- Closes the cable room in the right side of a robot's turret; it comes off for service.
- Datum: the turret's flat rim. x runs forward from the turning axis, z up from the bench.
- Rim outline: a 60 mm radius about (75, 330), and corners at (60, 184), (-58, 192) and (-58, 245), rounded by 10, 10 and 20.
- M4 threads in the rim at (54, 191), (94, 255), (129, 333), (101, 377), (42, 373), (9, 328), (-51, 243) and (-50, 198).
- Packing: self-adhesive sponge on the rim, 4.5 wide and 2 thick, with an eye round each screw, 7 inside and 10.9 outside; to be squeezed to 1.3 and no further. It then presses with about 0.05 MPa.
- The cable bundle inside bulges up to 6 mm past the rim.
- Knocked in transport, hosed down, splashed with salty broth; the arm is IP67.
- 3000 a year.

Six millimetres of cable beyond the rim call for a domed cover, not a plate. The dome is 11.5 high with a 2.5 mm wall, so it leaves 1.3 + 9 = 10.3 mm over the rim. It rises steeply at the edge, where the cables need room, and is flat on top. The curve also stiffens the thin wall against knocks.

A thin open shell at this volume is a pressure die casting in A380, drilled and painted.

The sponge must not be crushed. A land 7 mm across and 1.3 high round each screw passes through the packing and meets the rim, so the squeeze is right however hard the screw is tightened. The cover's edge presses on 2.5 of the packing's 4.5 mm, and the bosses round the screws press on its eyes. The packing pushes back with about 620 × 2.5 × 0.05 = 78 N at the edge and 20 N at the eyes, 98 N in all or 12 N a screw, which lets the screws stand up to 104 mm apart.

The heads sit in drafted pockets with a 3.7 mm floor, below the dome's top.

The model, in CadQuery:

```python
"""Right turret cover. The turret's rim lies at y = -103, and the dome rises from it toward -y."""

import math
import cadquery as cq

SHOULDER_X, SHOULDER_Z = 75, 330
COVER_WALL = 2.5
FOAM_SEAM = 1.3
LAND = 7  # round each screw of a cover, passes the packing and limits its squeeze
CLEAR = 4.5
HEAD = 7
TURRET_RIM = 103
# u, v, r of each corner, and whether (u, v) is the centre of its arc rather than a corner to be rounded
CHEEK = [(60, 184, 10, False), (SHOULDER_X, SHOULDER_Z, 60, True), (-58, 245, 20, False), (-58, 192, 10, False)]
CHEEK_SCREWS = [(54, 191), (94, 255), (129, 333), (101, 377), (42, 373), (9, 328), (-51, 243), (-50, 198)]
CHEEK_CROWN = (11.5, 36)  # a cover's height, and the width over which it rises
FLOOR = 3.7
SECTIONS = 16


def corner_arcs(corners, inset):
    """Five points along the arc at each corner of an outline (anticlockwise) that is drawn in by inset."""
    lines = []
    for a, b in zip(corners, corners[1:] + corners[:1]):
        ra, rb = (c[2] if c[3] else 0 for c in (a, b))
        angle = math.atan2(b[1] - a[1], b[0] - a[0]) - math.acos((ra - rb) / math.dist(a[:2], b[:2]))
        normal = cq.Vector(math.cos(angle), math.sin(angle), 0)
        lines.append((normal, normal.dot(cq.Vector(a[0], a[1], 0)) + ra - inset))
    arcs = []
    for (u, v, r, is_centre), (n0, d0), (n1, d1) in zip(corners, lines[-1:] + lines, lines):
        if is_centre:
            r, centre = r - inset, cq.Vector(u, v, 0)
        else:
            turn = n0.cross(n1).z
            r = max(r - inset, min(r / 2, 4))
            centre = cq.Vector((d0 - r) * n1.y - (d1 - r) * n0.y, (d1 - r) * n0.x - (d0 - r) * n1.x, 0) * (1 / turn)
        middle = cq.Vector(n1.y - n0.y, n0.x - n1.x, 0).normalized()
        arcs.append([centre + n.normalized() * r for n in (n0, n0 + middle, middle, middle + n1, n1)])
    return arcs


def cover_plane(height=0.0):
    """The plane at a height over the cover's sealing face."""
    return cq.Workplane("XZ", origin=(0, -(TURRET_RIM + FOAM_SEAM + height), 0))


def outline(arcs, height):
    """A wire of straight lines and tangent arcs, each arc in two edges. It starts at the widest arc."""
    arcs = arcs[1:] + arcs[:1]
    wire = cover_plane(height).moveTo(arcs[0][0].x, arcs[0][0].y)
    for k, arc in enumerate(arcs):
        if k:
            wire = wire.lineTo(arc[0].x, arc[0].y)
        p = [(v.x, v.y) for v in arc]
        wire = wire.threePointArc(p[1], p[2]).threePointArc(p[3], p[4])
    return wire.close().val()


def crown(wall):
    """The cover's outside, or with a wall the room in it: steep at the rim, flat on top. Four outlines steer it."""
    high, wide = (size - wall for size in CHEEK_CROWN)
    steps = ((0, 0), (0.6 * high, 0.04 * high), (high, 0.35 * wide), (high, wide))
    rings = [corner_arcs(CHEEK, wall + inward) for _, inward in steps]
    wires = []
    for k in range(SECTIONS + 1):
        t = k / SECTIONS
        weights = ((1 - t) ** 3, 3 * t * (1 - t) ** 2, 3 * t**2 * (1 - t), t**3)
        height = sum(w * up for w, (up, _) in zip(weights, steps))
        arcs = [
            [sum((p * w for w, p in zip(weights, points)), cq.Vector(0, 0, 0)) for points in zip(*corner)]
            for corner in zip(*rings)
        ]
        wires.append(outline(arcs, height))
    # the copy gives each face a surface of its own, so that clean keeps the faces apart
    return cq.Workplane(obj=cq.Solid.makeLoft(wires).copy())


def rods(d, start, end, taper):
    """Round bosses or holes at the screws, from start to end; they narrow toward the end by taper."""
    length = end - start
    rod = cq.Solid.makeCone(d / 2, d / 2 - taper * length, length)
    return cover_plane(start).pushPoints(CHEEK_SCREWS).eachpoint(lambda loc: rod.moved(loc), True)


skin = crown(0).cut(rods(HEAD + 0.8, FLOOR, 25, -0.06))
room = crown(COVER_WALL).cut(rods(HEAD + 4.2, -1, 25, -0.06))

# What stands beyond the sealing face: the lands
lands = rods(LAND - 2 * 0.06 * FOAM_SEAM, -FOAM_SEAM, 0, -0.06)

holes = (
    cover_plane(-FOAM_SEAM)
    .pushPoints(CHEEK_SCREWS)
    .circle(CLEAR / 2)
    .extrude(FLOOR + FOAM_SEAM + 0.5)
)

result = skin.cut(room).union(lands).cut(holes)
```
